Between a moving ram and a 150 mm heater at up to 550 °C, in vacuum, sits an air-cooled disc that must carry off about 110 W with 100 l/min of air while it passes on 4.4 kN. Above it comes an aluminium cover 2 mm thick, then the ram's flange, with air entering and leaving 10 mm either side of the centre along y and four M4 threads at radius 32 (at 45°); below it, ten ceramic posts stand at radii 33, 65 and 68, and three M4 screws pull the heater up at radius 68 (15°, 135° and 255°). Disc and cover together may be 12 mm thick, a sprung pin with a 9.8 mm head slides in the centre, and small fittings need three M3 threads in the rim (at 270°, 5 mm above the disc's underside, and at 21° and 179°, 4 mm above it); 25 a year are built.

At 100 l/min, about 2 g/s, the air warms by 110 / (0.002 × 1,005) = 55 K, so the disc itself must spread heat well. Aluminium 6061 does, and it adds little to the weight that the ram lifts. It is turned from bar and milled from both faces.

The disc is 10 mm thick. Two ring channels, 8 mm wide and 6 mm deep, run at radii 44 and 57, which keeps them outside the ram's screws and inside the heater's. Two radial slots, 7 mm wide, join them to the ram's ports on opposite sides, so the air splits and sweeps both halves of each ring. Four millimetres of metal stay beneath.

The ram's screws enter from below, with their heads sunk 5 mm, and the heater's M4 threads go right through, so they trap no gas. Once the cover is brazed on, the part, which brazing has softened, is solution treated at 530 °C, quenched and aged, and then polished to reflect heat.

The model, in CadQuery:

```python
"""Top cooler. Two ring channels lie between the ram's passages; the lid is brazed over them."""

from math import acos, atan2, cos, degrees, hypot, radians, sin
import cadquery as cq


def polar(radius, *angles):
    return [(radius * cos(radians(a)), radius * sin(radians(a))) for a in angles]


def bolt_circle(radius, count, start=0):
    return polar(radius, *(start + 360 * k / count for k in range(count)))


def around(radius, z, *angles):
    """Places on an upright cylinder, with z pointing outward and x down."""
    return [cq.Plane(origin=(x, y, z), xDir=(0, 0, -1), normal=(x, y, 0)) for x, y in polar(radius, *angles)]


CAP_HEAD = {3: (5.5, 3, 2.5), 4: (7, 4, 3), 5: (8.5, 5, 4), 6: (10, 6, 5), 8: (13, 8, 6)}
CLEAR = {2: 2.4, 2.5: 2.9, 3: 3.4, 4: 4.5, 5: 5.5, 6: 6.6, 8: 9}
PLATEN_D = 150
INSULATOR_T = 12
HEATER_SCREW_R = 68
COOLING_W = 8
ELEMENT_START = 9
ELEMENT_PITCH = 10
ELEMENT_HALF_TURNS = 11
COLD_END, SHEATH_BEND = (-ELEMENT_START - (ELEMENT_HALF_TURNS - 0.5) * ELEMENT_PITCH / 2, -52), 6
POT_D = 6
POT_SCREW_Z = -16
POT_R = (PLATEN_D + POT_D) / 2 + 0.3
PROBE_ANGLE = 60
PROBE_OUT = PLATEN_D / 2 + SHEATH_BEND + 0.5
ELEMENT_POT_ANGLE, PROBE_POT_TURN = degrees(atan2(*COLD_END[::-1]) + acos(POT_R / hypot(*COLD_END))), degrees(acos(POT_R / PROBE_OUT))
POT_ANGLES = (ELEMENT_POT_ANGLE, PROBE_ANGLE + PROBE_POT_TURN)
TOP_COOLER_T = 12
COOLER_LID_T = 2
TOP_HEATER_TURN = 255
TOP_COOLING_RADII, TOP_COOLING_H, FINGER_POST_H = (44, 57), 6, 5
TOP_POT_THREADS = around(PLATEN_D / 2, -INSULATOR_T - POT_SCREW_Z, *(TOP_HEATER_TURN - a for a in POT_ANGLES))
FINGER_ANGLE = 270
RAM_SCREWS, RAM_SCREW_SINK = bolt_circle(32, 4, 45), 5
RAM_PASSAGE_R = 10
BOW_SPRING_ROOM = 10

top = TOP_COOLER_T - COOLER_LID_T
cooler = cq.Workplane("XY").circle(PLATEN_D / 2).circle(BOW_SPRING_ROOM / 2).extrude(top)

channel_floor = cq.Workplane("XY", origin=(0, 0, top - TOP_COOLING_H))
for radius in TOP_COOLING_RADII:
    cooler = cooler.cut(
        channel_floor.circle(radius + COOLING_W / 2).circle(radius - COOLING_W / 2).extrude(TOP_COOLING_H)
    )

slot_start, slot_end = RAM_PASSAGE_R + 1.5, TOP_COOLING_RADII[1]
slot_middle = (slot_start + slot_end) / 2
cooler = cooler.cut(
    channel_floor.pushPoints([(0, slot_middle), (0, -slot_middle)])
    .slot2D(slot_end - slot_start + COOLING_W - 1, COOLING_W - 1, 90)
    .extrude(TOP_COOLING_H)
)

# Clearance holes for the ram's cap screws, with room for the heads below
cooler = (
    cooler.faces("<Z")
    .workplane(origin=(0, 0, 0))
    .pushPoints(RAM_SCREWS)
    .cboreHole(CLEAR[4], CAP_HEAD[4][0] + 1, RAM_SCREW_SINK)
)

# The heater's screws, and a vent for the blind rim thread at 270 degrees
top_plane = cq.Workplane("XY", origin=(0, 0, top))
cooler = cooler.copyWorkplane(top_plane).pushPoints(bolt_circle(HEATER_SCREW_R, 3, TOP_HEATER_TURN)).hole(4)
cooler = cooler.copyWorkplane(top_plane).pushPoints(polar(PLATEN_D / 2 - 8.5, FINGER_ANGLE)).hole(2)

for place in [*around(PLATEN_D / 2, FINGER_POST_H, FINGER_ANGLE), *TOP_POT_THREADS]:
    cooler = cooler.cut(cq.Workplane(place).circle(3 / 2).extrude(-8))

result = cooler
```
